Wafers of 25.4 mm, and loose pieces up to 40 mm across, lie on this table in a vacuum probe station while four needles measure them. It must bring them evenly to any temperature from -160 to 450 °C, and can be biased to 40 V.

Heights are from the underside, which rests on a 55 mm ceramic plate. Needle tips reach from 6.5 to 16.5 mm and must be able to touch a thin foil. Angles are anticlockwise from above, starting at the sensor.

- 0°: Pt100 in a 2.5 mm ceramic sleeve, entering the rim at 3 mm height; its tip belongs 8 mm from the centre.
- 18°: 1 mm bias wire, into the rim at 3 mm height.
- 90° and 270°: M2.5 clip posts on a 23.5 mm radius, put in from below; heads 4.5 x 2.5 mm.
- 45°, 135°, 225°, 315°: earthed M3 clamp screws on a 21.5 mm radius, 280 N each. Each has a ceramic bush, flange 8.6 x 1 and neck 4.5 x 2 mm, under 3.4 mm of springs and head.

A shield of 65 mm bore surrounds it. Yearly: 60.

An even temperature under the sample calls for OFHC copper, plated with nickel against oxidation. The table is a turned disc, 54 mm across, lapped on both faces so that heat crosses well. At 7 mm thick its top is 0.5 mm above the lowest needle position, so a needle can land on a foil.

A 40 mm piece reaches 20 mm from the centre and the clamp screws' seats begin at 17 mm. The seats are therefore 4.6 mm deep, which puts the heads 0.2 mm below the face. Each bush presses on the copper with 280 / 40.7 = 7 MPa, and its neck keeps the earthed screw out of contact.

The sensor's bore is 2.6 mm wide and 20 mm deep, with a 1 mm vent to the top near its end so no air stays trapped. The bias wire enters a 1.1 mm hole and is held by an M2 set screw, whose thread runs right through.

The clip posts' heads lie in 3 mm recesses, clear of the ceramic plate.

The model, in FreeCAD:

```python
"""Sample table. Angles count from the x axis, so the sensor, at 0 degrees in the brief, lies at 180 here."""

import math

import FreeCAD as App
import Part
from FreeCAD import Vector

COUNTERBORE = {2: 4.2, 2.5: 4.8, 3: 5.8, 4: 7.5}
TABLE_D = 54
TABLE_T = 7
TABLE_SCREW_R = 21.5
SEAT_D = 9
SUNK = 4.6
BUSH_HOLE = 4.7
CLIP_POST_R = 23.5
CLIP_POST_SUNK = 3
CLIP_THREAD = 2.5
TABLE_BORE_Z = 3
SENSOR_BORE = 2.6
SENSOR_BORE_L = 20
SENSOR_VENT = 1
CHUCK_PIN_BORE, CHUCK_PIN_IN, CHUCK_PIN_ANGLE = 1.1, 6, 198
Z = Vector(0, 0, 1)


def polar(radius, angle, height=0):
    a = math.radians(angle)
    return Vector(radius * math.cos(a), radius * math.sin(a), height)


def circle_of(radius, count, start=0, height=0):
    return [polar(radius, start + 360 * k / count, height) for k in range(count)]


def drill(points, direction, d, depth):
    """Holes that run from each point along direction."""
    return [Part.makeCylinder(d / 2, depth, point, direction) for point in points]


TABLE_SCREWS = circle_of(TABLE_SCREW_R, 4, 45, TABLE_T)
CLIP_POSTS = circle_of(CLIP_POST_R, 2, 90)

sensor = polar(TABLE_D / 2, 180, TABLE_BORE_Z)
vent = polar(TABLE_D / 2 - SENSOR_BORE_L + SENSOR_VENT, 180, TABLE_T)
pin = polar(TABLE_D / 2, CHUCK_PIN_ANGLE, TABLE_BORE_Z)
screw = polar(TABLE_D / 2 - CHUCK_PIN_IN / 2, CHUCK_PIN_ANGLE, TABLE_T)
cover = TABLE_T - TABLE_BORE_Z

holes = drill(TABLE_SCREWS, -Z, SEAT_D, SUNK)
holes += drill(TABLE_SCREWS, -Z, BUSH_HOLE, TABLE_T)
holes += drill(CLIP_POSTS, Z, COUNTERBORE[CLIP_THREAD], CLIP_POST_SUNK)
holes += drill(CLIP_POSTS, Z, CLIP_THREAD, TABLE_T)  # M2.5
holes += drill([sensor], polar(-1, 180), SENSOR_BORE, SENSOR_BORE_L)
holes += drill([vent], -Z, SENSOR_VENT, cover)
holes += drill([pin], polar(-1, CHUCK_PIN_ANGLE), CHUCK_PIN_BORE, CHUCK_PIN_IN)
holes += drill([screw], -Z, 2, TABLE_T)  # M2, right through

table = Part.makeCylinder(TABLE_D / 2, TABLE_T)
for hole in holes:
    table = table.cut(hole)

result = table.removeSplitter()
Part.show(result)
```
